This arm carries one drive wheel of a 1.2 t warehouse robot and swings 3.2 degrees each way about the middle of a 45 mm pivot tube, which is welded into it 215 mm behind the axle and 15 mm below it. A gearbox (80 mm pilot, four M8 threads on a 100 mm circle, at 45 degrees) sits on its inner face, and a bearing housing with an 80 mm spigot and eight 9 mm holes on the same circle sits on its outer face. Measured from the axle, a buffer's seat is welded on 68 mm above it and a spring's seat 10 mm below and 112 mm ahead; the chassis plate, 108 mm above, must stop the upward swing. The wheel pushes up with at most 5.4 kN, 90 mm outside the gearbox's face, of which the buffer takes 4.5 kN, 20 mm outside that face; 400 a year, indoors.

The wheel stands well outside the arm, so the arm is mostly twisted: 5.4 kN x 82.5 mm less 4.5 kN x 12.5 mm is 0.39 kN m. A flat plate of S355, 15 mm thick, takes that. Just ahead of the pivot tube, where it is 84 mm high, the shear stress is about 70 MPa.

Everything lies in one plane, so the arm is a plasma-cut profile with its edges chamfered 1 mm. The top edge is flat above the axle for the buffer's seat, and a low nose carries the spring's seat. Between them a horn rises to meet the chassis plate at the end of the upward swing.

Gearbox and housing share one 80 mm bore, so they line up. Round it, both faces are cut back 0.5 mm over 126 mm to make them flat and parallel. Four 9 mm holes pass the gearbox's screws, and four M8 threads between them hold the housing alone. Three more 9 mm holes clamp the plate for milling.

The part in build123d (millimetres):

```python
"""Rocker arm. The origin is on the floor, 90 below the axle; x points to the rear and y up."""

import math
from build123d import *

HANGING = (Align.CENTER, Align.CENTER, Align.MAX)
CLEAR = {3: 3.4, 4: 4.5, 5: 5.5, 6: 6.6, 8: 9, 10: 11, 12: 13.5}
LEAD_IN = 0.5


def circle(diameter, count, start=0):
    """Points evenly spaced on a pitch circle."""
    turns = [math.radians(start + 360 * k / count) for k in range(count)]
    return [(diameter / 2 * math.cos(a), diameter / 2 * math.sin(a)) for a in turns]


SKIRT_TOP = 207
COVER_T = 3
WHEEL_D = 180
AXLE_Z = WHEEL_D / 2
PLATE = 8
TOP_T = 6
TOP_Z = SKIRT_TOP - COVER_T
WALL_TOP = TOP_Z - TOP_T
PIVOT_X = 215
PIVOT_Z = 75
ROCK = 3.2  # 12 each way at the wheel
ARM_T = 15
ARM_EDGE = 1  # chamfer round the plasma-cut outline, on both faces
SPOT_D, SPOT = 126, 0.5  # faced on both sides of the arm after welding
ARM_FIXINGS = [(-50, 162), (100, 85), (165, 78)]  # hold the arm on the mill
BUFFER_H = 30
BUFFER_GAP = 2
BUFFER_Z = WALL_TOP - BUFFER_GAP - BUFFER_H
ARM_TOP, NOSE_Z = BUFFER_Z - PLATE, 80


def swung(x, z, angle, hinge=(PIVOT_X, 0, PIVOT_Z)):
    """Where a point of an arm comes to when the arm swings; a positive angle lifts its wheel."""
    point = (Vector(x, 0, z) - Vector(hinge)).rotate(Axis.Y, angle) + Vector(hinge)
    return point.X, point.Z


HORN = [swung(x, WALL_TOP, -ROCK) for x in (-32, -58)]  # meets the top plate at the end of the travel
NOSE = [(-72, NOSE_Z), (-142, NOSE_Z)]
ARM = [(-142, 58), (-62, 50), (-25, 30), (40, 30), (228, 39), (250, 58), (250, 92), (228, 112), (40, ARM_TOP), (-34, ARM_TOP), *HORN, *NOSE]
BOSS_HOLE = 45.3
GEARBOX_PILOT = 80
GEARBOX_PCD = 100
GEARBOX_SCREWS, HOUSING_SCREWS = circle(GEARBOX_PCD, 4, 45), circle(GEARBOX_PCD, 4)


def holes(points, diameter):
    """Through holes along z in the piece being built."""
    with Locations(*points):
        Hole(diameter / 2)


def fitted_bore(point, diameter, thickness):
    """A fitted bore through the plate being built, with a lead-in on both faces."""
    with Locations(aim((*point, 0), (0, 0, -1)), aim((*point, thickness), (0, 0, 1))):
        CounterSinkHole(diameter / 2, diameter / 2 + LEAD_IN, thickness, counter_sink_angle=90)


def aim(point, way):
    """A place whose z points that way: out of the hole, for a screw."""
    return Plane(point, z_dir=way).location


def arm_outline():
    with BuildSketch() as outline:
        Polygon(*ARM, align=None)
        fillet([v for v in outline.vertices() if v.Y < ARM_TOP + 1 and v.X > NOSE[-1][0] + 1], 8)
    return outline.sketch


with BuildPart() as arm:
    extrude(arm_outline(), amount=ARM_T)
    chamfer(arm.edges().filter_by(Plane.XY), ARM_EDGE)
    with Locations(aim((0, AXLE_Z, 0), (0, 0, -1)), aim((0, AXLE_Z, ARM_T), (0, 0, 1))):
        Cylinder(SPOT_D / 2, SPOT, align=HANGING, mode=Mode.SUBTRACT)
    with Locations((0, 0, SPOT)):
        fitted_bore((0, AXLE_Z), GEARBOX_PILOT, ARM_T - 2 * SPOT)
    holes([(PIVOT_X, PIVOT_Z)], BOSS_HOLE)
    holes([(x, AXLE_Z + y) for x, y in GEARBOX_SCREWS] + ARM_FIXINGS, CLEAR[8])
    holes([(x, AXLE_Z + y) for x, y in HOUSING_SCREWS], 8)

result = arm.part
```
